This shaft carries a rail wheel and a floor wheel on one side of a rail vehicle and is turned by a chain. All positions are measured outward from the vehicle's centre plane.

- Two ball bearings, bore 25 mm, centred at 67 and 200 mm; inner rings reach from 47.2 to 81.3 and from 180.2 to 214.3 mm, each held on the shaft by two M6 grub screws
- Sprocket hub: 115.4 to 140.4 mm
- Rail wheel's hub: 214.3 to 285 mm
- Loose spacer: 285 to 315 mm
- Floor wheel's hub: 315 to 365 mm

The three hubs have 25 mm bores with keyways for 8 × 7 mm keys. Stay at least 30 mm from the centre plane, as the other side's shaft lies in line.

Peak torque is 80 N m. Either wheel may carry 1,100 N, the floor wheel at 345 mm. It must come off outward with the wheels and the outer bearing, without disturbing the rest. Damp air; 100 shafts a year.

Every bore is 25 mm, so the shaft keeps one diameter, 25 h7, over its 320 mm. Bearings and hubs then slide on from the ends, and there is no shoulder to weaken it.

Bending is greatest at the outer bearing: 1,100 N × 145 mm / 1,534 mm³ = 104 MPa. At the start of the rail wheel's keyway it is about 100 MPa. Doubled for the notch, that is 200 MPa. The load alternates as the shaft turns, so the limit is not the yield of C45 but its fatigue strength, about 250 MPa for a ground shaft of this size. It holds, with a quarter in hand.

The keyways are 4 mm deep and 20, 40 and 32 mm long, for sprocket, rail wheel and floor wheel. The shortest key carries 80/0.0125 = 6.4 kN. It stands 3 mm in the hub, so it bears there on about 12 × 3 mm, or 178 MPa, which is still below the yield of C45. All three open to the same side, so they are milled in one clamping.

An M8 thread, 20 mm deep in the outer end, takes a screw and washer that hold the floor wheel. The shaft is turned, ground to between 24.97 and 24.98 mm and zinc-plated 5 to 8 µm thick, which brings it to 25 h7. It has 1 mm chamfers to start the bores.

CAD program (CadQuery, mm):

```python
"""Drive shaft along z, which runs outward; z = 0 is its inner end, 45 mm from the vehicle's centre plane."""

import cadquery as cq

GAUGE = 550
RAIL_WHEEL_W = 70
FLOOR_WHEEL_W = 50
SHAFT_D = 25
SHAFT_PLAY = 0.01
SHAFT_START = 45
KEY_W = 8
KEY_DEPTH = 4
KEY_L = 40
FLOOR_KEY_L = 32
SPROCKET_KEY_L = 20
HUB_BARREL = 45
SHAFT_CHAMFER = 1
SPACER_L = 30
END_THREAD = 20
CHAIN_X = 119
WHEEL_X = (GAUGE - RAIL_WHEEL_W) / 2
HUB_END = WHEEL_X + HUB_BARREL
FLOOR_HUB_END = HUB_END + SPACER_L + FLOOR_WHEEL_W
SHAFT_L = FLOOR_HUB_END - SHAFT_START
HUB_KEY_X, FLOOR_KEY_X, SPROCKET_KEY_X = WHEEL_X + 10, FLOOR_HUB_END - FLOOR_WHEEL_W / 2 - 5, CHAIN_X + 9
SHAFT_KEYS = [(x - SHAFT_START, size) for x, size in ((SPROCKET_KEY_X, SPROCKET_KEY_L), (HUB_KEY_X, KEY_L), (FLOOR_KEY_X, FLOOR_KEY_L))]

shaft = (
    cq.Workplane("XY")
    .circle((SHAFT_D - SHAFT_PLAY) / 2)
    .extrude(SHAFT_L)
    .edges("%CIRCLE")
    .chamfer(SHAFT_CHAMFER)
)

for middle, size in SHAFT_KEYS:
    keyway = (
        cq.Workplane("YZ", origin=(SHAFT_D / 2 - KEY_DEPTH, 0, middle))
        .slot2D(size, KEY_W, 90)
        .extrude(KEY_DEPTH)
    )
    shaft = shaft.cut(keyway)

shaft = shaft.faces(">Z").workplane(origin=(0, 0, 0)).hole(8, END_THREAD)

result = shaft
```
